Two cables, 6 mm and 3 mm thick, enter an electrical cabinet through a slot 12 mm wide and 46 mm high in its 2 mm aluminium wall, made that large so that other ends of the wiring can pass; this part closes the slot round them and keeps them off its edges. The 6 mm cable passes at the slot's centre and the 3 mm one 7 mm above it, both already wired when the part goes on. It sits against the inside of the wall, whose rounded corner begins 8 mm to one side of the slot's centre line, and 100 a year are wanted.

Soft, flat and needed in small numbers, this is a piece of 2 mm rubber cut from sheet and glued inside the wall.

Its width comes from the corner: 16 mm reaches exactly to where the wall stops being flat, and still laps the slot by 2 mm on each side. In height there is more room, so 60 mm laps it by 7 mm at each end, which is where most of the glue holds. The corners are rounded to 4 mm.

The two holes match the cables, 6 and 3 mm, so the rubber closes round them without a clamp. Since the cables are wired first, a 0.6 mm slit runs from each hole to the same long edge. The piece opens there and slips on sideways. Cut out at the 0.6 mm drawn, the slits would stay open by that much once glued down; they must be made with a blade, which takes no rubber away, and then they stay shut.

The model, in OpenSCAD:

```openscad
// Slot grommet. The origin is the slot's centre on the wall's inner face; y points down, and x toward the wall's rounded corner.

$fn = 96;

LEAD_D = 6;
size = [16, 60];
thickness = 2;
corner_r = 4;
slit = 0.6;

module oblong(size, r) {
    offset(r = r)
        square([size[0] - 2 * r, size[1] - 2 * r], center = true);
}

linear_extrude(thickness)
    difference() {
        oblong(size, corner_r);
        for (hole = [[LEAD_D, 0], [3, -7]])
            translate([0, hole[1]]) {
                circle(d = hole[0]);
                translate([0, -slit / 2])
                    square([size[0] / 2 + 1, slit]);  // it slips over the cables sideways
            }
    }
```
